A heated vacuum valve carries 230 V parts on its body's flat side wall, behind a plastic jacket. This part walls them in and carries their cover.

Datum: centre of the cover, on the wall; X right, Y up, Z outward, in mm.

- Wall: up to 120 °C; M3 threads at (31.5, 27.5) and (-31.5, -35.5)
- Cover: 84 x 82, seated at Z 15.5, with 3.4 holes at (-37, 36) and (37, -36); hand loads only
- Jacket: opening X ±36, Y -40.5 to 32.5; surface up to Z 9.7, but Z 13.1 at a seam beside the opening, Y -20 to 6
- Terminal block 16 x 18 at (0, -27.7) and fuse holder 10 x 24 at (-27.7, 2), each on one screw, must not turn
- Leads enter along the wall from both sides at Y -22; a socket 5.5 high stands left of X -35.5
- 400 a year

Phenolic laminate insulates 230 V, stands the 120 °C wall and passes little heat to the cover. Milling it from sheet needs no mould.

A 70 x 70 mm neck reaches through the jacket to the wall, with 1 mm free at each side and 1.5 mm above and below. Its 66 x 66 mm opening leaves 2 mm walls. These pass 0.3 mm from the terminal block and the fuse holder, so neither can turn on its single screw.

The opening's corners have a 14 mm radius. Sharp corners would cut into the holes for the wall screws, whose centres lie 1.5 mm inside the line of the inner faces.

The flange matches the cover's 84 x 82 mm. At 5.5 mm thick it holds the threads for the cover's screws and clears the jacket by 0.3 mm. Over the seam it is thinned to 2 mm, which leaves 0.4 mm. A notch 6 mm wide and 4.5 mm high in each side wall lets the leads in.

The part in build123d (millimetres):

```python
"""Box frame. Z 0 is the cover's seat, 15.5 mm out from the wall; X and Y are the brief's."""

from build123d import *

FRONT_Y = -160
BOX_AT = (-115, -175.5, 40)
BOX_W = 84
BOX_H = 82
BOX_SCREWS = [(-37, 36), (37, -36)]
HATCH_AT, HATCH = (0, -4), (72, 73, 5)  # opening in the shells behind the box
FRAME_H, FRAME_T, FRAME, FRAME_ROOM = FRONT_Y - BOX_AT[1], 5.5, (70, 70, 4), (66, 66, 14)  # closes the box down to the body's wall
FRAME_SCREWS, SEAM_Y, SEAM_W, SEAM_T = [(31.5, 27.5), (-31.5, -35.5)], -6.5, 28, 2
LEADS_Y, LEADS_NOTCH = -22, (6, 4.5)
UP, DOWN = (Align.CENTER, Align.CENTER, Align.MIN), (Align.CENTER, Align.CENTER, Align.MAX)
CLEAR = {3: 3.4, 4: 4.5, 5: 5.5, 6: 6.6, 8: 9}


def bores(level, places, d, depth):
    """Holes that go down from a height or plane, or up if the depth is negative."""
    plane = level if isinstance(level, Plane) else Plane.XY.offset(level)
    hole = Solid.make_cylinder(d / 2, abs(depth), Plane.XY.offset(min(0, -depth)))
    return [plane.location * (at if isinstance(at, Location) else Pos(at)) * hole for at in places]


def hatch(size=HATCH):
    with BuildSketch() as opening, Locations(HATCH_AT):
        RectangleRounded(*size)
    return opening.face()


def seam_reliefs():
    """Room behind the frame's flange for the jacket's lap seam."""
    with BuildSketch() as rooms, Locations([(side * (FRAME[0] + SEAM_W) / 2, SEAM_Y) for side in (-1, 1)]):
        RectangleRounded(SEAM_W - 0.4, SEAM_W, 3.5)
    return rooms.faces()


with BuildPart() as frame:
    Box(BOX_W, BOX_H, FRAME_T, align=DOWN)
    extrude([Pos(0, 0, -SEAM_T) * room for room in seam_reliefs()], FRAME_T, dir=(0, 0, -1), mode=Mode.SUBTRACT)
    extrude(hatch(FRAME), FRAME_H, dir=(0, 0, -1))
    extrude(hatch(FRAME_ROOM), FRAME_H, dir=(0, 0, -1), mode=Mode.SUBTRACT)
    with Locations((0, LEADS_Y, -FRAME_H)):
        Box(BOX_W, *LEADS_NOTCH, align=UP, mode=Mode.SUBTRACT)
    add(bores(0, BOX_SCREWS, 3, FRAME_T) + bores(0, FRAME_SCREWS, CLEAR[3], FRAME_H), mode=Mode.SUBTRACT)

result = frame.part
```
